- Top fitting of a drone's folding leg: it joins a tube to a hinge.
- Datum: pivot axis; y up along the leg, x outboard. The leg stands 15.5° off vertical, foot outboard, and folds 74.5° outward and up, until it is level.
- Hinge: 12 mm of free width between washers; 8 mm pivot at (0, 0); 8 mm locking pin at (10.6, 8.5).
- Tube: 22 mm outside, its axis at x = -6, its end at y = -26. An M3 bolt crosses it at y = -42, parallel to the pivot.
- The beam beside the hinge offers two stop faces: a level one 4 mm above the pivot for the standing leg, and an upright one 16.1 mm inboard for the folded leg. The level face runs inboard from the foot of the upright one. A pinned leg must stand just clear of them.
- Hard landing: 684 N upward at the foot, 546 mm down the leg.
- 800 a year, outdoors.

At the pivot the landing load makes 684 N × 140 mm = 96 N m. Pin and pivot are 13.6 mm apart, so each takes 7 kN. I mill the knuckle from 7075-T6 bar, since a flat tongue and a round cup in one piece need no joint between them.

The tongue is 11.9 mm thick and fills the hinge with 0.1 mm to spare. Pin and pivot press on it with 74 MPa.

The cup is 26 mm outside and 22.1 mm inside, and holds 28 mm of tube. At its floor the moment is 95 N m on 825 mm³, or 115 MPa. The cross bolt runs parallel to the pivot, so its holes lie where bending stress is lowest.

The heel is cut level for the standing leg and stays 0.1 mm off its stop, so the pin always enters. The rounded lobe round the pin hole meets the upright stop when the leg is folded, again with about 0.1 mm left.

The model, in CadQuery:

```python
"""Leg knuckle. The solid stands with z up the leg, which is the brief's y; its own y runs along the pivot."""

import math
import cadquery as cq


def sin(degrees):
    return math.sin(math.radians(degrees))


def cos(degrees):
    return math.cos(math.radians(degrees))


def polar(radius, degrees, centre=(0, 0)):
    return centre[0] + radius * cos(degrees), centre[1] + radius * sin(degrees)


def turned(point, degrees):
    x, y = point
    return x * cos(degrees) - y * sin(degrees), x * sin(degrees) + y * cos(degrees)


CLEARANCE = {3: 3.4, 4: 4.5, 5: 5.5}  # drills for metric screws
LEAD_IN = 0.4
SPLAY = 15.5
STRUT_X = -6
PIVOT_D = 8
LOCK = (8, 11)
LOCK_HOLE_D = 8.1
BEAM_W = 14
STOP_Z = 4
STOP_GAP = 0.1  # a pinned leg stands this far off its stop, so the pin always enters
PIVOT_WASHER_T = 1
TONGUE_T, TONGUE_R, LOBE_R, HEEL_X = BEAM_W - 2 * PIVOT_WASHER_T - 0.1, 9, 7.5, -20
NOTCH, NOTCH_R = (1, -12), 5.5  # in the tongue's outer edge
CUP_D, CUP_TOP, CUP_FLOOR, CUP_END, CUP_BOLT_Z = 26, -20, -26, -54, -42
STRUT_D = 22
TUBE_PLAY = 0.1

LOCK_IN_LEG = turned(LOCK, -SPLAY)
CUP_BORE = STRUT_D + TUBE_PLAY

# In the leg's frame, y up the strut. The heel is level when the leg stands.
heel = turned((HEEL_X, STOP_Z - STOP_GAP), -SPLAY)
inner, outer = STRUT_X - CUP_D / 2, STRUT_X + CUP_D / 2
along = math.degrees(math.atan2(LOCK_IN_LEG[1], LOCK_IN_LEG[0]))
lean = math.degrees(math.acos((TONGUE_R - LOBE_R) / math.hypot(*LOCK_IN_LEG)))
tangent = along + lean  # where the straight flank leaves both lobes
stop = 180 - math.degrees(math.asin((STOP_Z - STOP_GAP) / TONGUE_R)) - SPLAY
corner = polar(TONGUE_R, stop)  # the heel's top meets the pivot lobe

tongue = (
    cq.Workplane("XZ", origin=(0, TONGUE_T / 2, 0))
    .moveTo(*heel)
    .lineTo(inner, CUP_TOP)
    .lineTo(outer, CUP_TOP)
    .lineTo(outer, CUP_TOP + 1)
    .lineTo(*NOTCH)
    .lineTo(*polar(LOBE_R, -45, LOCK_IN_LEG))
    .threePointArc(polar(LOBE_R, 45, LOCK_IN_LEG), polar(LOBE_R, tangent, LOCK_IN_LEG))
    .lineTo(*polar(TONGUE_R, tangent))
    .threePointArc(polar(TONGUE_R, (tangent + stop) / 2), corner)
    .close()
    .moveTo(0, 0)
    .circle(PIVOT_D / 2)
    .moveTo(*LOCK_IN_LEG)
    .circle(LOCK_HOLE_D / 2)
    .extrude(TONGUE_T)
    .edges(
        cq.selectors.NearestToPointSelector((NOTCH[0], 0, NOTCH[1]))
        + cq.selectors.NearestToPointSelector((corner[0], 0, corner[1]))
    )
    .fillet(NOTCH_R)
)

cup = cq.Workplane("XY", origin=(STRUT_X, 0, CUP_END)).circle(CUP_D / 2).extrude(CUP_TOP - CUP_END)
bore = cq.Workplane("XY", origin=(STRUT_X, 0, CUP_END)).circle(CUP_BORE / 2).extrude(CUP_FLOOR - CUP_END)
bolt = cq.Workplane("XZ", origin=(STRUT_X, CUP_D, CUP_BOLT_Z)).circle(CLEARANCE[3] / 2).extrude(2 * CUP_D)

knuckle = tongue.union(cup).cut(bore).faces("<Z").edges().chamfer(LEAD_IN).cut(bolt)

result = knuckle
```
